Background: behind each drive wheel of an outdoor patrol robot lies the room for its electrics. A guard must keep the tyre's spray and stones out of it.

Heights are from the ground, lengths from the axle, depths outward from the frame rail's outer face.

- Tyre: 400 mm across, from 15 to 115 mm out, centre 200 mm high. It rises 26, drops 37 and shifts 9 mm fore and aft.
- A round bearing housing, 66 mm across, passes through and moves with the wheel.
- M5 threads in the frame: 195 mm each way at height 315, and 110 mm each way at height 400.
- Cable ties stand out of the rail near the axle.
- The body panel's back lies about 121 mm out; a foam seal will close the gap.
- Nothing below 75 mm.
- 5 to 35 °C, 200 a year.

A wheel that moves in an arc wants a round housing, so the guard is a dish about a centre 205 mm high, open toward the tyre and cut off at 85 mm. Its radius grows from 244 mm at the back to 252 at the rim, which leaves about 22 mm round the raised tyre.

That slope, nearly 4°, also lets it leave a form. Vacuum-formed ABS, 3 mm thick, needs only one simple form for 200 a year, doesn't rust, and takes stones.

- The dish is 119 mm deep, so its rim ends about 2 mm short of the panel, where foam can bed.
- The middle stands 3 mm off the rail, over the cable ties, and still clears the tyre by 9 mm.
- A 150 mm eye passes the bearing housing with about 9 mm to spare at either end of its travel.
- Four 8 mm holes round the M5 screws allow for heat growth.

The part in build123d (millimetres):

```python
"""Wheel guard. Shuts the tyre off from the electrics. y is up from the ground, z inward from the rim at the side panel."""

from build123d import *

SIDES = (-1, 1)  # left, right
UP = (0, 0, 1)
DOWN = (0, 0, -1)
FRONT = (-1, 0, 0)
LEFT = (0, -1, 0)
ON_BASE = (Align.CENTER, Align.CENTER, Align.MIN)
ARCH_R = 602
DECK_Z = 770
PANEL_HOLE = 8
TUBE = 30
RAIL_Y = 220
RAIL_Z = 315
UPRIGHT_X = 110
BAY_Z = 85
GUARD_Z, GUARD_Y, GUARD_EYE_Z, GUARD_EYE_D = 205, 354, 195, 150  # the inner wheel housing
GUARD_DEEP = GUARD_Y - RAIL_Y - TUBE / 2
GUARD = [(252, 0), (244, GUARD_DEEP), (208, GUARD_DEEP), (202, GUARD_DEEP - 3)]  # its middle stands off the rail's cable ties
GUARD_RAIL_X, GUARD_UPRIGHT_Z = 195, 400  # screws
SKIN_T = 3


def facing(at, way):
    return Location(Plane(at, z_dir=way))


def outline(points, plane=Plane.XY):
    """A sketch through (u, v) or (u, v, corner radius)."""
    with BuildSketch(plane, mode=Mode.PRIVATE) as sketch:
        with BuildLine():
            Polyline([p[:2] for p in points], close=True)
        make_face()
        for u, v, radius in (p for p in points if len(p) == 3):
            fillet(sketch.vertices().sort_by_distance((u, v, 0))[0], radius)
    return sketch.sketch


def rod(at, way, d, length, mode=Mode.ADD):
    with Locations(facing(at, way)):
        Cylinder(d / 2, length, align=ON_BASE, mode=mode)


def bore(at, way, d, length):
    rod(at, way, d, length, Mode.SUBTRACT)


def slab(xs, ys, zs, mode=Mode.ADD):
    with Locations((sum(xs) / 2, sum(ys) / 2, sum(zs) / 2)):
        Box(abs(xs[1] - xs[0]), abs(ys[1] - ys[0]), abs(zs[1] - zs[0]), mode=mode)


def dish(steps, centre, inset, corner):
    """A stepped round dish; its rim runs on 12 past the first step, where it is trimmed."""
    (r0, y0), (r1, y1) = steps[:2]
    foot = (r0 + (r0 - r1) * 12 / (y1 - y0), y0 - 12)
    with BuildPart() as solid:
        with BuildSketch(Plane((0, centre, 0), x_dir=LEFT, z_dir=FRONT)):
            add(outline([(-20, foot[1]), foot, *[(r, y, corner) for r, y in steps[1:]], (-20, steps[-1][1])]))
            if inset:
                offset(amount=-inset, kind=Kind.INTERSECTION)
            Rectangle(ARCH_R, ARCH_R, align=Align.MIN, mode=Mode.INTERSECT)
        revolve(axis=Axis((0, centre, 0), UP))
    return solid.part


GUARD_SCREWS = [(s * x, z) for s in SIDES for x, z in ((GUARD_RAIL_X, RAIL_Z), (UPRIGHT_X, GUARD_UPRIGHT_Z))]


def guard_form(inset):
    return dish(GUARD, GUARD_Z, inset, 8)


with BuildPart() as guard:
    add(guard_form(0))
    add(guard_form(SKIN_T), mode=Mode.SUBTRACT)
    slab((-ARCH_R, ARCH_R), (BAY_Z, DECK_Z), (0, GUARD_Y), Mode.INTERSECT)
    bore((0, GUARD_EYE_Z, 0), UP, GUARD_EYE_D, GUARD_Y)
    for at in GUARD_SCREWS:
        bore((*at, GUARD_DEEP), DOWN, PANEL_HOLE, SKIN_T)

result = guard.part
```
